This wheel is the driving half of a slip clutch that protects a toy robot's waist and arms. Heights run along its axis, from the middle of the clutch's output pinion.

A 12-tooth pinion (module 1, 20°, shift +0.3), 24 mm away and covering heights 8.5 to 16.5, drives it at 3:1. It turns on a fixed 3 mm steel pin. A coil spring of 1.4 mm wire presses outward on it from inside, at 28 mm diameter and heights 10 to 14.3, and slides there when the clutch slips, at 0.18 to 0.25 N·m. The clutch's hub closes the spring's room with a disc of 27.7 mm at heights 8.7 to 9.9. Behind the disc the hub leaves a free round space 10.6 mm across. A fixed boss faces the wheel at 17.2. Greased; 200,000 a year.

The spring needs a smooth round drum and the pinion needs teeth, so one moulding does both: 36 teeth of module 1 outside and a 28 mm drum inside. About 2.4 mm of wall remains under the tooth roots. The teeth have a shift of -0.3 to suit the pinion and the 24 mm centres.

Acetal slides on greased steel with little wear, both at the spring and on the pin.

The teeth run from height 9 to 16, within the pinion's face. The drum is open toward the hub, so spring and hub go in from one side and the mould needs no slide. Its floor is 1.5 mm thick and clears the spring by 0.2 mm.

A floor that thin can't guide the wheel. A 6.2 mm hub therefore runs through it, from 10 to 17, and gives the 3.1 mm bore a length of 7 mm. Its inner end stands in the free space of the clutch's hub, and its outer end stops 0.2 mm from the boss.

The part in CadQuery (millimetres):

```python
"""Clutch wheel."""

import cadquery as cq
from math import acos, cos, degrees, pi, radians, sin, sqrt, tan

THIN = 1.5
DRAFT = 1
LEAD_IN = 0.4
PIN_D = 3  # hinge and clutch pins
PRESSURE_ANGLE = 20
BACKLASH = 0.06  # off each tooth at module 0.5; it grows with the module's square root, to 0.085 at module 1
COARSE = 1
COARSE_SHIFT = 0.3
END_FLOAT = 0.1
CLUTCH_TEETH = 36
CLUTCH_NEAR = 9
CLUTCH_FAR = 16
CLUTCH_END = 17
DRUM_D, DRUM_COVER = 28, (8.7, 9.9)


def polar(radius, angle):
    return radius * cos(radians(angle)), radius * sin(radians(angle))


def slope(length, angle=DRAFT):
    return abs(length) * tan(radians(angle))


def turned(*steps):
    """A revolved form through steps (place on the axis, diameter)."""
    points = [(0, steps[0][0]), *((d / 2, level) for level, d in steps), (0, steps[-1][0])]
    return cq.Workplane("XZ").polyline(points).close().revolve(360, (0, 0, 0), (0, 1, 0))


def bore(d, mouth, floor, lead=LEAD_IN):
    """A hole with a lead-in at its mouth."""
    return turned((mouth, d + 2 * lead), (mouth + lead, d), (floor, d))


def involute(angle):
    return tan(angle) - angle


def half_tooth(module, count, shift, radius):
    """Half the angle of a tooth at that radius, in degrees."""
    alpha = radians(PRESSURE_ANGLE)
    base = module * count / 2 * cos(alpha)
    thickness = module * (pi / 2 + 2 * shift * tan(alpha)) - BACKLASH * sqrt(2 * module)
    return degrees(thickness / (module * count) + involute(alpha) - involute(acos(min(base / radius, 1))))


def teeth(module, count, shift, start, end, addendum=0.9):
    """Involute teeth with round roots, along z, with one tooth on +x."""
    pitch, step = module * count / 2, 360 / count
    root, form, tip = (pitch + module * (shift + height) for height in (-1.25, -0.9, addendum))
    foot = max(form, pitch * cos(radians(PRESSURE_ANGLE)))
    radii = (foot, (2 * foot + tip) / 3, tip)
    half = [half_tooth(module, count, shift, r) for r in radii]
    profile = cq.Workplane("XY", origin=(0, 0, start)).moveTo(*polar(form, -half[0]))
    for k in range(count):
        low, middle, high = (polar(r, step * k - h) for r, h in zip(radii, half))
        far_low, far_middle, far_high = (polar(r, step * k + h) for r, h in zip(radii, half))
        if foot > form:
            profile = profile.lineTo(*low)
        profile = profile.threePointArc(middle, high).lineTo(*far_high).threePointArc(far_middle, far_low)
        if foot > form:
            profile = profile.lineTo(*polar(form, step * k + half[0]))
        profile = profile.threePointArc(polar(root, step * (k + 0.5)), polar(form, step * (k + 1) - half[0]))
    return profile.close().extrude(end - start)


web, nose = CLUTCH_FAR - THIN, DRUM_COVER[1] + END_FLOAT
hub = turned((nose, 6.2), (web, 6.2 + 2 * slope(web - nose)), (web, 6.2), (CLUTCH_END, 6.2))

result = (
    teeth(COARSE, CLUTCH_TEETH, -COARSE_SHIFT, CLUTCH_NEAR, CLUTCH_FAR)
    .cut(bore(DRUM_D, CLUTCH_NEAR, web))
    .union(hub)
    .cut(bore(PIN_D + 0.1, nose, CLUTCH_END, 0.3))
)
```
